This is the middle section of a micro servo's housing, 12.2 mm tall between two covers of 22.5 x 11.5 mm; it must pass a 23 x 12 mm opening. Heights count from its lower face and x from its middle: an 8 mm motor with a 3.4 mm nose hangs at x = -5.9, its front at 10.7; a fixed 1.2 mm gear pin stands at x = -0.5, from 9.7 upward; a 6 x 2.5 mm ball bearing, 4.8 mm inside its outer ring, fills 9.0 to 11.5 at x = 5.5, above a sensor with a 4.75 mm pilot and its face at 8.3. The gears allow each centre a zone of 0.1 mm, while the bearing pushes sideways with 39 N and the pin with 19 N. Four 1.2 mm screws pass at x ±9.95, y ±4.45, and a lead 2.8 mm wide leaves at the foot of the +x end. The air is damp; 50,000 are needed a year.

Three gear centres within 0.1 mm decide how this piece is made. It is injection moulded in PA6, and one mould half forms all three seats, so a shift between the halves cannot move one centre against another. Damp nylon swells, so the part is conditioned before it is gauged.

A 0.8 mm deck carries the seats. The bearing presses into a 5.96 mm bore, on a shoulder open to 4.8 mm that touches only the outer ring; the sensor's pilot enters the same opening from below. The pin presses into a 1.16 mm hole in a spine that ties it to the bearing's boss. The motor's nose has a 3.43 mm hole, and a cradle 3 mm deep steadies the can, with 0.15 mm on the diameter left for adhesive.

Walls are 0.9 mm with 0.6 degrees of draft. The screws run in 1.35 mm passages inside corner columns, and a notch 2.85 mm wide lets the lead out.

The part in CadQuery (millimetres):

```python
"""Middle case, drawn from the middle of its lower face. The seams, DECK_TOP, DECK_UNDER, POT_TOP and the names that end in _Z count from the servo's base, 6.1 lower."""

import math
import cadquery as cq

LENGTH = 22.5
WIDTH = 11.5
LOWER_SEAM, UPPER_SEAM = 6.1, 18.3
CORNER_R = 0.9
SMALL_R = 0.2
SEAM_BREAK = 0.08
DRAFT = 0.6
WALL, COVER_WALL, DECK, DECK_SUNK = 0.9, 0.7, 0.8, 0.7
DECK_TOP = UPPER_SEAM - DECK_SUNK
LIP_HEIGHT, LIP_WIDTH, LIP_PLAY, LIP_OPENING = 0.6, 0.6, 0.05, 4.4
REBATE, TONGUE_LONG, TONGUE_SHORT = 0.45, 16.0, 5.0
LEAD_IN, INSIDE_R, RIB = 0.3, 0.35, 0.55
SCREW_INSET = 1.3
SCREW_CLEAR = 1.35
COLUMN_R, COVER_COLUMN_R = 1.3, 1.2
SCREW_GRID = (LENGTH - 2 * SCREW_INSET, WIDTH - 2 * SCREW_INSET, 2, 2)
MODULE = 0.3
MOTOR_PINION_TEETH, WHEEL_A_TEETH = 7, 29
PINION_C_TEETH, OUTPUT_WHEEL_TEETH = 9, 31
BREAK = 0.1
OUTPUT_X = LENGTH / 2 - WIDTH / 2
PIN_X = OUTPUT_X - MODULE * (PINION_C_TEETH + OUTPUT_WHEEL_TEETH) / 2
MOTOR_X = PIN_X - MODULE * (MOTOR_PINION_TEETH + WHEEL_A_TEETH) / 2
DECK_GAP = 0.2
END_PLAY = 0.05
WHEEL_A_Z = DECK_TOP + DECK_GAP
PIN_D = 1.2
PIN_Z = 15.8
PIN_SEAT_D = 2.6
LOWER_BEARING_OUTSIDE, LOWER_BEARING_WIDTH, LOWER_BEARING_OUTER_LAND = 6.0, 2.5, 4.8
SEAT_PRESS = 0.04
LOWER_BEARING_Z = DECK_TOP - LOWER_BEARING_WIDTH
DECK_UNDER = DECK_TOP - DECK
MOTOR_D = 8.0
MOTOR_NOSE_D = 3.4
NOSE_PLAY = 0.03
GLUE_GAP = 0.15
CRADLE_DEPTH = 3.0
MOTOR_PEG_D, MOTOR_PEG_H, MOTOR_PEG_Y = 0.9, 0.5, 2.7
POT_TOP, POT_BOSS_D = LOWER_BEARING_Z - COVER_WALL, LOWER_BEARING_OUTSIDE + 2 * COVER_WALL
POT_WIDTH = 9.2
POT_BACK = 4.1
POT_KEY_X = (-3.0, 1.4)
POT_KEY_DEPTH = 4.4
WIRE_D = 0.9
WIRE_PITCH = 0.95
NOTCH_WIDTH = 3 * WIRE_PITCH
ON_FLOOR = (True, True, False)
FROM_LEFT = (False, True, False)


def at(x, y, z):
    """A level workplane with its origin at that point."""
    return cq.Workplane("XY", origin=(x, y, z))


def rims(part, z, radius, x=0.0):
    """The circular edges of that radius at height z, about an axis on the centre line."""
    return part.edges("%CIRCLE").filter(
        lambda e: abs(e.radius() - radius) < 0.02 and (e.arcCenter() - cq.Vector(x, 0, z)).Length < 0.001
    )


def room(wall, column_r, corner_r=INSIDE_R):
    """The inside of a case part: its walls, and a column round each screw."""
    column = 2 * (SCREW_INSET + column_r)
    x, y = LENGTH / 2 - wall - 0.001, WIDTH / 2 - wall - 0.001
    off_walls = cq.selectors.BoxSelector((-x, -y, -1), (x, y, 1))
    return (
        cq.Sketch()
        .rect(LENGTH - 2 * wall, WIDTH - 2 * wall)
        .rarray(LENGTH, WIDTH, 2, 2)
        .rect(column, column, mode="s")
        .reset()
        .vertices(off_walls)
        .fillet(column_r)
        .reset()
        .vertices(-off_walls)
        .fillet(corner_r)
        .reset()
    )


def drafted_room(wall, column_r, depth):
    """That inside as a core, which narrows from z = 0 up to its depth."""
    inward = depth * math.tan(math.radians(DRAFT))
    end = room(wall + inward, column_r + inward, INSIDE_R - inward)
    return (
        cq.Workplane("XY")
        .placeSketch(room(wall, column_r), end.moved(cq.Location((0, 0, depth))))
        .loft(ruled=True)
        .faces(">Z")
        .edges()
        .fillet(SMALL_R)
    )


def tongues():
    """Where the bottom cover's lips enter the middle case: along both sides and the motor end."""
    reach = 2 * REBATE
    return (
        cq.Workplane("XY")
        .box(TONGUE_LONG, WIDTH - reach, LIP_HEIGHT, centered=ON_FLOOR)
        .union(at(-LENGTH / 4, 0, 0).box(LENGTH / 2 - reach, TONGUE_SHORT, LIP_HEIGHT, centered=ON_FLOOR))
    )


top, deck, under = UPPER_SEAM - LOWER_SEAM, DECK_TOP - LOWER_SEAM, DECK_UNDER - LOWER_SEAM
cradle, pot_seat = under - CRADLE_DEPTH, POT_TOP - LOWER_SEAM
bore_r, partition_x = (MOTOR_D + GLUE_GAP) / 2, OUTPUT_X - POT_BACK - GLUE_GAP
seat_r = (LOWER_BEARING_OUTSIDE - SEAT_PRESS) / 2

case = (
    cq.Workplane("XY")
    .placeSketch(cq.Sketch().rect(LENGTH, WIDTH).vertices().fillet(CORNER_R).reset())
    .extrude(top, taper=DRAFT)
    .faces("<Z or >Z")
    .edges()
    .chamfer(SEAM_BREAK)
)
case = case.cut(drafted_room(WALL, COLUMN_R, under)).cut(tongues())

# The well that the gears stand in
case = case.cut(at(0, 0, deck).placeSketch(room(WALL + BREAK, COLUMN_R, SMALL_R)).extrude(DECK_SUNK))

# The partition, with the spine that carries the gear pin; a cradle and three ribs hold the motor
rib_start = -LENGTH / 2 + WALL / 2
holder = (
    at(MOTOR_X, 0, cradle)
    .circle(bore_r + RIB)
    .extrude(CRADLE_DEPTH)
    .cut(at(MOTOR_X + bore_r / 2 - LENGTH, 0, cradle).box(LENGTH, WIDTH, CRADLE_DEPTH, centered=FROM_LEFT))
    .union(at(MOTOR_X, 0, cradle).box(RIB, WIDTH - WALL, CRADLE_DEPTH, centered=ON_FLOOR))
    .union(at(rib_start, 0, cradle).box(MOTOR_X - rib_start, RIB, CRADLE_DEPTH, centered=FROM_LEFT))
    .union(at(partition_x - RIB, 0, cradle).box(RIB, WIDTH - WALL, CRADLE_DEPTH, centered=FROM_LEFT))
    .union(at(MOTOR_X, 0, cradle).box(partition_x - MOTOR_X, PIN_SEAT_D, CRADLE_DEPTH, centered=FROM_LEFT))
    .cut(at(MOTOR_X, 0, cradle).circle(bore_r).extrude(CRADLE_DEPTH))
)
case = case.union(holder)

# Four ribs key the potentiometer
keys = (
    at(OUTPUT_X, 0, under - POT_KEY_DEPTH)
    .pushPoints([(x, 0) for x in POT_KEY_X])
    .box(RIB, WIDTH - WALL, POT_KEY_DEPTH, centered=ON_FLOOR)
    .cut(at(OUTPUT_X, 0, under - POT_KEY_DEPTH).box(LENGTH, POT_WIDTH + GLUE_GAP, POT_KEY_DEPTH, centered=ON_FLOOR))
)
case = case.union(keys)
case = case.cut(
    cq.Workplane(obj=cq.Solid.makeCone(bore_r + SMALL_R, bore_r, 2 * LEAD_IN, cq.Vector(MOTOR_X, 0, cradle)))
)

# The peg that clocks the motor, and the hole that centres its nose
peg = cq.Solid.makeCone(
    MOTOR_PEG_D / 2 - BREAK, MOTOR_PEG_D / 2, MOTOR_PEG_H, cq.Vector(MOTOR_X, MOTOR_PEG_Y, under - MOTOR_PEG_H)
)
case = case.union(cq.Workplane(obj=peg))
case = case.cut(at(MOTOR_X, 0, under).circle((MOTOR_NOSE_D + NOSE_PLAY) / 2).extrude(DECK))

# The lower bearing's seat, tied to the spine, whose shoulder bears on the outer ring only and takes the potentiometer's pilot
case = case.union(at(OUTPUT_X, 0, pot_seat).circle(POT_BOSS_D / 2).extrude(under - pot_seat))
case = rims(case, under, POT_BOSS_D / 2, OUTPUT_X).fillet(SMALL_R)
case = case.union(
    at(partition_x, 0, pot_seat).box(OUTPUT_X - partition_x, PIN_SEAT_D, under - pot_seat, centered=FROM_LEFT)
)
case = case.cut(at(OUTPUT_X, 0, deck).circle(seat_r).extrude(-LOWER_BEARING_WIDTH))
case = case.cut(at(OUTPUT_X, 0, pot_seat).circle(LOWER_BEARING_OUTER_LAND / 2).extrude(deck - pot_seat))
case = rims(case, deck, seat_r, OUTPUT_X).chamfer(LEAD_IN)

# The thrust boss and the seat of the gear pin
thrust = WHEEL_A_Z - END_PLAY - LOWER_SEAM
case = case.union(at(PIN_X, 0, deck).circle(PIN_SEAT_D / 2).extrude(thrust - deck))
case = case.cut(at(PIN_X, 0, thrust).circle((PIN_D - SEAT_PRESS) / 2).extrude(-(thrust - (PIN_Z - LOWER_SEAM))))
case = rims(case, thrust, (PIN_D - SEAT_PRESS) / 2, PIN_X).chamfer(SMALL_R)

# The lip that locates the top cover, open where wheel A passes
lip = COVER_WALL + LIP_PLAY + LIP_WIDTH
lip_top = DECK_SUNK + LIP_HEIGHT - BREAK
case = case.union(
    at(0, 0, deck)
    .placeSketch(room(COVER_WALL + LIP_PLAY, COVER_COLUMN_R + LIP_PLAY))
    .extrude(lip_top)
    .cut(at(0, 0, deck).box(LENGTH - 2 * lip, WIDTH - 2 * lip, lip_top, centered=ON_FLOOR))
    .cut(at(PIN_X, 0, deck).box(LIP_OPENING, WIDTH, lip_top, centered=ON_FLOOR))
)
case = case.cut(cq.Workplane("XY").rarray(*SCREW_GRID).circle(SCREW_CLEAR / 2).extrude(top))

# The notch for the lead
case = case.cut(at(LENGTH / 2, 0, 0).box(3 * WALL, NOTCH_WIDTH, WIRE_D, centered=ON_FLOOR))

result = case
```
